Eleven cables and air tubes, 148 mm² in all, pass through a robot's hollow drive shaft, which spins at up to 6,000 rpm. They need a liner that doesn't spin with it and that they fill to no more than 55%. The liner hangs from the turning shoulder casting: a 32 mm H7 bore ends at a shoulder, the datum, with a 27.7 mm hole beyond it. Below the shoulder, a shaft seal takes the bore from 1.8 mm on, and the shaft, bored 22 mm, runs from 2.2 to 61.8 mm. Above it, the liner must hold a rubber grip, 4 mm thick and 25 mm across when squeezed, that clamps the cables. They may lean on the free end with 50 N. 3,000 a year.

The liner must be thin, stiff and smooth. I make it 21.2 mm outside, which leaves 0.4 mm to the spinning shaft all round, and bore it 19.5 mm. The cables then fill 148 of 299 mm², or half, and the wall is 0.85 mm. With 50 N at its free end, some 61 mm below the flange, it bends by about 0.02 mm, so it stays clear of the shaft.

A flange 1.8 mm thick is pressed into the 32 mm bore against the shoulder, and just leaves room for the seal. The tube ends 1 mm beyond the shaft, so no cable can touch the shaft's edge. Above the flange a cup of 25 mm bore, 27.2 mm outside and 4 mm deep, passes through the hole and holds the grip.

It is turned from 6061-T6 with the tailstock, drilled, and hard-anodised against the cables' rubbing. The mouths are chamfered.

The part in FreeCAD (millimetres):

```python
"""Cable tube 1, upright. z = 0 is the face of the reducer round the shaft; the shoulder that the flange bears on is at z = 33.8."""

import math
import FreeCAD as App
import Part
from FreeCAD import Vector

LEAD_IN = 0.5
PRESS = 0.04  # interference on each side: the flange is 0.08 over its bore
REDUCER_LENGTH = 29
TUBE_FLANGE, SEAL_PROUD = 1.8, 1  # on the through shafts
TUBE_PLAY, GRIP_THICK = 0.4, 4  # round the cable tube, and the rubber that holds the harness at its end
SEAL_OD, SEAL_WIDTH = 32, 4
BELT_FACE, BELT_FLANGE = 11, 1.5
PULLEY_HUB = 0.5  # bears on the inner ring
BOSS, SHAFT_BORE = 15, 22


def chamfered(corners):
    """A closed profile of (radius, z); a corner with a third number is broken by that much."""
    profile = []
    for k, (r, z, *size) in enumerate(corners):
        if not size:
            profile.append((r, z))
        for other in (corners[k - 1], corners[(k + 1) % len(corners)]) if size else ():
            share = size[0] / math.dist((r, z), other[:2])
            profile.append((r + share * (other[0] - r), z + share * (other[1] - z)))
    return profile


TUBE_BORE, GRIP_D = 19.5, 25

# The belt's middle, behind the reducer's face.
belt_level = BOSS + PULLEY_HUB + BELT_FLANGE + BELT_FACE / 2
shaft_end = -belt_level - BELT_FACE / 2

# The back of the tube's flange, from the reducer's face.
top = REDUCER_LENGTH + SEAL_WIDTH - SEAL_PROUD + TUBE_FLANGE

# The liner that keeps the harness off the spinning shaft. Its flange lies against a shoulder, and the cup behind that holds the grip.
end = shaft_end - 1
outside = SHAFT_BORE / 2 - TUBE_PLAY
inside, flange, cup = TUBE_BORE / 2, (SEAL_OD + 2 * PRESS) / 2, GRIP_D / 2
profile = chamfered([(inside, end, 0.3), (outside, end, 0.2), (outside, top - TUBE_FLANGE), (flange, top - TUBE_FLANGE), (flange, top, 0.3), (cup + 1.1, top),
                     (cup + 1.1, top + GRIP_THICK, 0.3), (cup, top + GRIP_THICK, 0.4), (cup, top), (inside, top, LEAD_IN)])

points = [Vector(r, 0, z) for r, z in profile]
face = Part.Face(Part.makePolygon(points + points[:1]))
result = face.revolve(Vector(0, 0, 0), Vector(0, 0, 1), 360)
Part.show(result)
```
